End housing of a 100 kg palletizing robot; it stays level and carries the motor that turns the gripper. Positions are from the pivot axis and middle plane.
- Arm eye: 100 wide, on the pivot. Stub shafts with 60 mm journals enter from both sides; their 114 mm flanges seat 110 out on 1.2 mm shims, four M6 on 92.
- Gripper axis: vertical, 250 forward.
- Motor: 130 square, upright, seat 88 below the pivot; pilot 110, four M8 on 145. It lifts out upward.
- Reducer: seat 80 below the motor's; pilot 160, sixteen M8 on 178, flange 194.
- Between the two: a 35 x 52 x 7 lip seal keeps the reducer's grease from the motor. Two M10 plugs in the neck fill and vent it.
- Levelling rod: its 40 mm pin enters from the left, 332 forward and 232 up, against a face 128 left of the middle. An M12 x 110 screw through the pin holds it.
- Loads: up to 12 kN vertical on the gripper axis; 22 kN in the rod; 5.8 kN from the preload of the eye's bearings, which spreads the fork.
- A cable bracket and spare valve threads on the right.
- Keep it light. 150 a year.

Three jobs meet here: a fork for the arm, a seat for the drive, and a lever for the rod. One casting joins them without bolted joints. Sand-cast aluminium keeps it light at the far end of the arm, and cores form the fork, bowl and neck.

The motor stands in an open-topped bowl with 96 mm inner radius. The motor's corners reach about 87, so the bowl itself lets it out upward. The horn's root comes closer: its inner face stands 66 mm left of the middle and the motor's side 65, and a sand casting can stray by more than that 1 mm. So the face is cast at 63, with 3 mm of stock, and milled back to 66 where the motor passes. The cutter reaches it from the right, over the bowl's low rim. The bowl's wall is 12 mm. Below it, a 194 mm neck matches the reducer's flange.

The fork opens 108 mm, 4 mm clear of the eye on each side. A 36 mm wall between fork and bowl ties the lugs together when the load sways sideways.

The horn to the rod's pin is the hard-worked place: I estimate 125 MPa in a hard stop, to be tested. A356 yields near 85 as cast and 165 in T6, so it is heat-treated before machining. Two pads on the right take the bracket and the valve threads.

The model, in FreeCAD:

```python
"""Wrist. The origin is on the pivot axis in the middle plane; X points forward, Y up and Z to the right."""

import FreeCAD as App
import Part
from FreeCAD import Vector
from math import asin, atan2, cos, degrees, hypot, pi, radians, sin, tan

FRONT_ARM, FRONT_ANGLE = 405, 35  # the rod's pin on the horn, from the pivot: distance, and angle above level
WRIST_OUT, MOTOR_DOWN = 250, 88  # flange axis and motor seat, from the wrist pivot
STOCK, DRAFT, LEAD_IN = 3, 1.5, 0.8
EDGE_BREAK = 0.5
PITCH = {3: 0.5, 4: 0.7, 5: 0.8, 6: 1, 8: 1.25, 10: 1.5, 12: 1.75, 16: 2, 20: 2.5}
TAP_DRILL = {3: 2.5, 4: 3.3, 5: 4.2, 6: 5, 8: 6.8, 10: 8.5, 12: 10.2, 16: 14, 20: 17.5}
Y, Z = Vector(0, 1, 0), Vector(0, 0, 1)
ROUND = "round"
XY = App.Placement()
YZ = App.Placement(Vector(0, 0, 0), App.Rotation(Vector(1, 1, 1), 120))
UPRIGHT = App.Placement(Vector(0, 0, 0), App.Rotation(Vector(1, 0, 0), -90))  # in a link's plane: a plan view (X, -Z), raised along Y


def polar(r, angle, centre=(0, 0)):
    return centre[0] + r * cos(radians(angle)), centre[1] + r * sin(radians(angle))


def circle_of(d, count, start=0.0, centre=(0, 0)):
    return [polar(d / 2, start + 360 * k / count, centre) for k in range(count)]


def corners(x, y, centre=(0, 0)):
    return [(centre[0] + a * x, centre[1] + b * y) for a, b in ((1, 1), (-1, 1), (-1, -1), (1, -1))]


def outline(*rows):
    """The bends (centre, r, way in, turn) of a closed line, counter-clockwise; r is negative in a right turn.
    A row is a corner (x, y), a rounded one (x, y, r), or a circle that it wraps (x, y, r, ROUND)."""
    wraps = [row[2] if len(row) == 4 else 0 for row in rows]
    ways = []
    for a, b, ra, rb in zip(rows, rows[1:] + rows[:1], wraps, wraps[1:] + wraps[:1]):
        ways.append(atan2(b[1] - a[1], b[0] - a[0]) - asin((rb - ra) / hypot(b[0] - a[0], b[1] - a[1])))
    bends = []
    for row, wrap, come, go in zip(rows, wraps, ways[-1:] + ways[:-1], ways):
        centre, r, turn = Vector(row[0], row[1], 0), wrap, (go - come) % (2 * pi)
        if not wrap:
            turn = (turn + pi) % (2 * pi) - pi
            r = (row[2] if len(row) == 3 else 0) * (1 if turn > 0 else -1)
            centre = centre + Vector(-sin(come + turn / 2), cos(come + turn / 2), 0) * (r / cos(turn / 2))
        bends.append((centre, r, come, turn))
    return bends


def bend_points(bend, inset, z):
    """Start, middle and end of a bend at height z, with the outline moved in by inset."""
    centre, r, come, turn = bend
    if r == 0:
        shift, middle = inset / cos(turn / 2), come + turn / 2
        return [Vector(centre.x - sin(middle) * shift, centre.y + cos(middle) * shift, z)] * 3
    return [Vector(centre.x + sin(a) * (r - inset), centre.y - cos(a) * (r - inset), z) for a in (come, come + turn / 2, come + turn)]


def outline_face(bends, inset=0, z=0):
    points = [bend_points(bend, inset, z) for bend in bends]
    edges = []
    for bend, here, following in zip(bends, points, points[1:] + points[:1]):
        if bend[1] != 0:
            edges.append(Part.Arc(*here).toShape())
        edges.append(Part.LineSegment(here[2], following[0]).toShape())
    return Part.Face(Part.Wire(edges))


def oblong(x, y, r, at=(0, 0)):
    return outline(*[(px, py, r) for px, py in corners(x / 2, y / 2, at)])


def prism(bends, z0, z1, plane=XY, edge=0):
    """The outline from z0 to z1 along the plane's normal, without draft; edge rounds both ends."""
    solid = outline_face(bends, 0, z0).extrude(Vector(0, 0, z1 - z0))
    if edge:
        solid = solid.makeFillet(edge, [e for e in solid.Edges if abs(e.Vertexes[0].Z - e.Vertexes[-1].Z) < 1e-4])
    solid.Placement = plane
    return solid


def lean_in(high, taper=DRAFT):
    """How far a drafted wall leans in over that height."""
    return high * tan(radians(taper))


def boss(bends, z0, z1, edge=0, taper=DRAFT):
    """The outline at z0, drawn out to z1 with draft; edge rounds that end."""
    lean = lean_in(abs(z1 - z0), taper)
    root = [bend_points(bend, 0, z0) for bend in bends]
    end = [bend_points(bend, lean, z1) for bend in bends]
    faces = [outline_face(bends, 0, z0), outline_face(bends, lean, z1)]
    for k, (centre, r, come, turn) in enumerate(bends):
        following = (k + 1) % len(bends)
        if r != 0:
            side = Part.LineSegment(root[k][0], end[k][0]).toShape()
            faces.append(side.revolve(centre, Vector(0, 0, 1 if turn > 0 else -1), degrees(abs(turn))))
        wall = [root[k][2], root[following][0], end[following][0], end[k][2], root[k][2]]
        faces.append(Part.Face(Part.makePolygon(wall)))
    shell = Part.makeCompound(faces)
    shell.sewShape()
    solid = Part.makeSolid(shell.Shells[0])
    if edge:
        solid = solid.makeFillet(edge, [e for e in solid.Edges if all(abs(v.Z - z1) < 1e-4 for v in e.Vertexes)])
    return solid


def round_boss(r, z0, z1, at=(0, 0)):
    """A round boss with radius r at z0, drawn out to z1 with draft."""
    tip = r - lean_in(abs(z1 - z0))
    if z1 > z0:
        return Part.makeCone(r, tip, z1 - z0, Vector(at[0], at[1], z0))
    return Part.makeCone(tip, r, z0 - z1, Vector(at[0], at[1], z1))


def slab(bends, z0, z1, parting=0):
    """The outline at the mould's parting, with draft to both sides."""
    return boss(bends, parting, z0).fuse(boss(bends, parting, z1))


def creases(shape, least=25):
    """The edges at which two faces meet at an angle."""
    found = []
    for edge in shape.Edges:
        middle = edge.valueAt((edge.FirstParameter + edge.LastParameter) / 2)
        n = [face.normalAt(*face.Surface.parameter(middle)) for face in shape.ancestorsOfType(edge, Part.Face)]
        if len(n) == 2 and degrees(n[0].getAngle(n[1])) > least:
            found.append(edge)
    return found


def turned(rows, at, way):
    """A solid of revolution about way, from rows (diameter, z)."""
    section = Part.Face(Part.makePolygon([Vector(d / 2, 0, z) for d, z in rows + rows[:1]]))
    solid = section.revolve(Vector(0, 0, 0), Vector(0, 0, 1), 360)
    solid.Placement = App.Placement(at, App.Rotation(Vector(0, 0, 1), way))
    return solid


def seat(at, way, d, depth, fit=False):
    """A seat's cut; that of a fit starts with its lead-in."""
    mouth = [(0, 0), (d + 2 * LEAD_IN, 0), (d, LEAD_IN)] if fit else [(0, 0), (d, 0)]
    return turned(mouth + [(d, depth), (0, depth)], at, way)


def faced(at, way, d):
    """The stock taken off a boss whose finished face is at that point."""
    return seat(at - way * STOCK, way, d, STOCK)


def drilled(at, way, d, depth, tap, thread, sink=0):
    """A hole with the drill's point; threads are plain, at the major diameter."""
    mouth = [(0, -0.3), (sink + 0.6, -0.3), (tap, (sink - tap) / 2)] if sink else [(0, -0.3), (tap, -0.3)]
    return turned(mouth + [(tap, thread), (d, thread), (d, depth), (0, depth + 0.3 * d)], at, way)


def tapped(at, way, size, length, spare=5):
    """A blind thread for a screw that goes in by length; the drill goes spare pitches deeper."""
    return drilled(at, way, TAP_DRILL[size], length + spare * PITCH[size], size, length + 2 * PITCH[size])


def tapped_through(at, way, size, wall, sink=0):
    return drilled(at, way, TAP_DRILL[size], wall + 4 * PITCH[size], size, wall + 2 * PITCH[size], sink)


def rim_cut(at, way, r, size=EDGE_BREAK):
    """What the chamfer takes off."""
    deep = 2 * size
    return Part.makeCylinder(r + 2 * size, deep, at, way).cut(Part.makeCone(r - size, r + size, deep, at, way))


FRONT = polar(FRONT_ARM, FRONT_ANGLE)
SMALL = (40, 68, 19)
LARGE_COLLAR = 60
EYE_R = 53
EYE_WIDE = 86
EYE_GAP = 4
STUB, STUB_CORE = 20, 33  # the end of a link pin that sits in its boss
ROD_Z = -175
EYE_REACH = EYE_WIDE / 2 + EYE_GAP
PIN_HEAD, HORN_SCREW = 61, 110  # the horn's screw is longer, for its thread in aluminium


def pin_seats(at, way):
    """A boss that takes a link pin; way points into it."""
    return [faced(at, way, 2 * EYE_R + 14), seat(at, way, SMALL[0], STUB + 1, True)]


def pin_thread(at, way, screw):
    return tapped(at + way * (STUB + 1), way, 12, screw - PIN_HEAD - STUB - 1, 3.6)


def pin_core(at, way):
    """The cast start of a pin seat."""
    return turned([(0, -STOCK), (STUB_CORE, -STOCK), (STUB_CORE - 3, STUB - 1), (0, STUB - 1)], at, way)


SMALL_PILOT = 110
SMALL_SCREWS = 145


def sunk_panel(bends, z):
    """The shallow field for an axis's sign, in the side wall at z."""
    out = 1 if z > 0 else -1
    return boss(bends, z + out, z - 3 * out, taper=30)


BOWL_R, BOWL_WALL, NECK_R, NECK_END = 108, 12, 97, 80  # the neck ends so far under the motor seat
LUG_IN, LUG_OUT, LUG_SCREWS, LUG_BOSS = 54, 110, 92, 59.5
LUG_ROOT, LUG_FILLET, BOWL_BACK = 66, 10, 102  # the wall between fork and bowl ties the lugs together against the load's side sway
HORN_Z, HORN_IN = ROD_Z + EYE_REACH, -63  # the horn's inner face as cast; it is milled deeper by the stock where the motor passes
WRIST_PILOT, WRIST_SCREWS, WRIST_SEAL = 160, 178, (35, 52, 7)
BRACKET_MID, BRACKET_Z, SPARE_PAD = 179, 118, 243  # the pad ahead of the bracket has two threads for the gripper's valves
BRACKET_SCREWS, SPARE_THREADS = [[(x, -22), (x, -58)] for x in (BRACKET_MID, SPARE_PAD)]
HORN_PIN = Vector(FRONT[0], FRONT[1], HORN_Z)


def wrist_skin():
    """The wrist's outside."""
    plan = outline((-70, 22 - BOWL_R), (110, 12 - BOWL_R, 200), (WRIST_OUT, 0, BOWL_R, ROUND), (-70, BOWL_R))
    side = outline((0, 0, 57, ROUND), (150, -MOTOR_DOWN - 5, 120), (380, -MOTOR_DOWN - 5), (380, 252), (301, 252, 12), (190, 69, 250))
    window = outline((61, 3, 12), (233, 3, 10), (247, 124, 10), (160, 53, 200), (61, 35, 12))
    skin = prism(plan, -100, 270, UPRIGHT).common(slab(side, -120, 120))
    skin = skin.makeFillet(4, creases(skin))
    skin = skin.cut([sunk_panel(oblong(150, 44, 20, (152, -42)), -BOWL_R), boss(window, -BOWL_R - 1, LUG_FILLET - LUG_IN)])
    skin = skin.fuse([round_boss(LUG_BOSS, way * LUG_IN, way * (LUG_OUT + STOCK)) for way in (1, -1)])
    skin = skin.fuse(round_boss(EYE_R + 3, HORN_IN, HORN_Z - STOCK, FRONT))
    skin = skin.fuse(Part.makeCylinder(NECK_R, NECK_END + STOCK + 5, Vector(WRIST_OUT, -MOTOR_DOWN - NECK_END - STOCK, 0), Y))
    # the inside corner between the neck and the bowl's underside
    neck_root = [e for e in creases(skin)
                 if all(abs(hypot(v.X - WRIST_OUT, v.Z) - NECK_R) < 0.01 and abs(v.Y + MOTOR_DOWN + 5) < 5 for v in e.Vertexes)]
    skin = skin.makeFillet(5, neck_root)
    skin = skin.fuse(boss(oblong(46, 52, 5, (-70, 0)), -LUG_IN, -92, 3))  # zero mark
    skin = skin.fuse([boss(oblong(wide, 72, 5, (x, -46)), BOWL_R - 8, BRACKET_Z) for x, wide in ((BRACKET_MID, 26), (SPARE_PAD, 40))])
    return skin.cut(pin_core(HORN_PIN, Z))


def wrist_core():
    """The core that forms the wrist's fork, its bowl with the rim, and its bores."""
    bowl = outline((BOWL_BACK, BOWL_WALL + 14 - BOWL_R, 10), (WRIST_OUT, 0, BOWL_R - BOWL_WALL, ROUND), (BOWL_BACK, BOWL_R - BOWL_WALL, 10))
    bar = outline((30, 16), (200, 14, 270), (330, 216), (330, 300), (30, 300))  # from the left lug to the horn
    rim = outline((-6, 130), (-6, 45, 60), (105, -46, 120), (215, HORN_IN), (300, HORN_IN), (300, 130))
    fork = outline((-110, -100), (LUG_ROOT, -100), (LUG_ROOT, 3, 32), (BOWL_BACK + 20, 3), (BOWL_BACK + 20, 150), (-110, 150))
    core = prism(bowl, -MOTOR_DOWN + STOCK + 12, 300, UPRIGHT, 3)
    horn = Part.makeCylinder(EYE_R + 3, HORN_IN + 120, Vector(FRONT[0], FRONT[1], -120))
    core = core.cut(prism(bar, -120, HORN_IN).fuse(horn))
    core = core.fuse(prism(rim, 170, 400, YZ))
    core = core.fuse(prism(outline((0, 66), (171, -6), (171, 300), (0, 300)), 0, 130))
    core = core.fuse(prism(fork, -LUG_IN, LUG_IN, edge=LUG_FILLET))
    for d, low, high in ((184, -MOTOR_DOWN + STOCK, -60), (SMALL_PILOT - 2 * STOCK, -MOTOR_DOWN - 4, -60),
                         (WRIST_SEAL[1] - 2 * STOCK, -150, -70), (WRIST_PILOT - 2 * STOCK, -200, -MOTOR_DOWN - 26)):
        core = core.fuse(Part.makeCylinder(d / 2, high - low, Vector(WRIST_OUT, low, 0), Y))
    return core.fuse(Part.makeCylinder(LARGE_COLLAR / 2 - STOCK, 2 * (LUG_OUT + STOCK), Vector(0, 0, -LUG_OUT - STOCK)))


def wrist_seats():
    motor = Vector(WRIST_OUT, -MOTOR_DOWN, 0)
    neck = motor - Y * NECK_END
    seats = [seat(motor, -Y, SMALL_PILOT, 7, True),  # motor pilot
             seat(motor - Y * 7, -Y, WRIST_SEAL[1], 20, True),  # seal seat
             faced(motor, -Y, 176),  # motor face
             faced(neck, Y, 2 * NECK_R + 4),  # reducer face
             seat(neck, Y, WRIST_PILOT, 44, True),  # reducer pilot
             *pin_seats(HORN_PIN, Z)]
    for way in (Z, -Z):
        seats.append(faced(way * -LUG_OUT, way, 120))  # lug
        seats.append(seat(way * -LUG_OUT, way, LARGE_COLLAR, LUG_OUT - LUG_IN + 2, True))  # trunnion bore
    return seats


def wrist_plugs():
    """Where the neck's fill and vent plugs sit, and the way into each."""
    ways = [Vector(-cos(radians(75)), 0, side * sin(radians(75))) for side in (1, -1)]
    return [(Vector(WRIST_OUT, -MOTOR_DOWN - 32, 0) - way * NECK_R, way) for way in ways]


def wrist_holes():
    return [*[tapped(Vector(x, y, 0) - way * LUG_OUT, way, 6, 14) for way in (Z, -Z) for x, y in circle_of(LUG_SCREWS, 4, 45)],
            *[tapped(Vector(x, -MOTOR_DOWN, z), -Y, 8, 13) for x, z in circle_of(SMALL_SCREWS, 4, 45, (WRIST_OUT, 0))],
            *[tapped(Vector(x, -MOTOR_DOWN - NECK_END, z), Y, 8, 20) for x, z in circle_of(WRIST_SCREWS, 16, 11.25, (WRIST_OUT, 0))],
            *[tapped(Vector(x, y, BRACKET_Z), -Z, 6, 10) for x, y in BRACKET_SCREWS + SPARE_THREADS],
            pin_thread(HORN_PIN, Z, HORN_SCREW),
            *[tapped_through(at, way, 10, 20, sink=18) for at, way in wrist_plugs()],
            tapped(Vector(-76, 0, -92), Z, 8, 10)]


def wrist_rims():
    return [rim_cut(Vector(WRIST_OUT, -MOTOR_DOWN - NECK_END, 0), Y, NECK_R),
            *[rim_cut(way * -LUG_OUT, way, LUG_BOSS - lean_in(LUG_OUT - LUG_IN)) for way in (Z, -Z)],
            rim_cut(HORN_PIN, Z, EYE_R + 3 - lean_in(HORN_IN - HORN_Z))]


def wrist_flat():
    """What is milled off the horn's inner face, from the right, so that the motor passes; the cutter's nose rounds the ends."""
    return prism(oblong(206, 280, 10, (215, 160)), HORN_IN - STOCK, HORN_IN + 10, edge=5)


wrist = wrist_skin().cut(wrist_core())
for cut in wrist_seats():
    wrist = wrist.cut(cut)
wrist = wrist.cut(wrist_holes() + wrist_rims())
wrist = wrist.cut(wrist_flat())

result = wrist.removeSplitter()
Part.show(result)
```
